A fishing rod's tip ring sits in a small steel eye on a neck too weak to take a fish alone, so it needs a support from the barrel below. The barrel is 3.3 mm across; its rear end and axis are the datum. The eye's rim is 9.1 mm across and 1 mm thick, centred 22.3 mm ahead and 7.4 mm off the axis, and leans 20 degrees. A fish pulls it away from the axis with 30 N. The support has a second job: when the rod closes, the barrel sinks into the tube behind, whose mouth is 3.65 mm wide inside, until this part meets a steel lip with a 4.6 mm hole, 8.5 mm ahead of the datum. The lip's sleeve is glued on, and its hole can sit 0.125 mm off the mouth's centre. The line must pass freely through the eye. It gets wet, and 50,000 a year are wanted.

Two struts from one point to both sides of the eye leave the line's way open. A single piece of 1 mm stainless 304 wire gives both with one bend, and can be brazed at the barrel and the rim.

The bend has a 1.5 mm radius on the wire's centreline. The legs are 14.5 mm long and open by 15 degrees each side, so their ends are 10.4 mm apart, just outside the 9.1 mm rim. Set at 25 degrees to the barrel, they reach the eye near its middle.

Even if the wire took the whole 30 N across, the legs would carry about 74 N along their length over 1.57 mm², or 47 MPa.

The bend sits against the barrel with its centre 9 mm ahead of the datum, so its rear edge is at 8.5 mm. It reaches 2.65 mm off the axis, beyond the 2.3 mm radius of the lip's hole. The tube's mouth lets the barrel shift sideways by 0.175 mm, and the lip can sit 0.125 mm off centre the other way. The middle of the bend then still overlaps the lip by 0.05 mm, and its spreading sides by more, so it stops the closing tip with no extra part.

The part in CadQuery (millimetres):

```python
"""Tip brace. A V of wire from the barrel to both sides of the eye.

Drawn flat in XY: the origin is the wire's centre at the bend, not the barrel's datum, and the legs run toward +X.
"""

import math

import cadquery as cq

BRACE_D = 1
BRACE_R = 1.5
BRACE_L = 14.5
BRACE_SPREAD = 15

spread = math.radians(BRACE_SPREAD)
apex_x = BRACE_R * (1 - math.sin(spread))
apex_y = BRACE_R * math.cos(spread)
leg_x = apex_x + BRACE_L * math.cos(spread)
leg_y = apex_y + BRACE_L * math.sin(spread)

path = (
    cq.Workplane("XY")
    .moveTo(leg_x, leg_y)
    .lineTo(apex_x, apex_y)
    .threePointArc((0, 0), (apex_x, -apex_y))
    .lineTo(leg_x, -leg_y)
)

leg_end = cq.Plane(
    origin=(leg_x, leg_y, 0),
    xDir=(0, 0, 1),
    normal=(-math.cos(spread), -math.sin(spread), 0),
)
brace = cq.Workplane(leg_end).circle(BRACE_D / 2).sweep(path)

result = brace
```
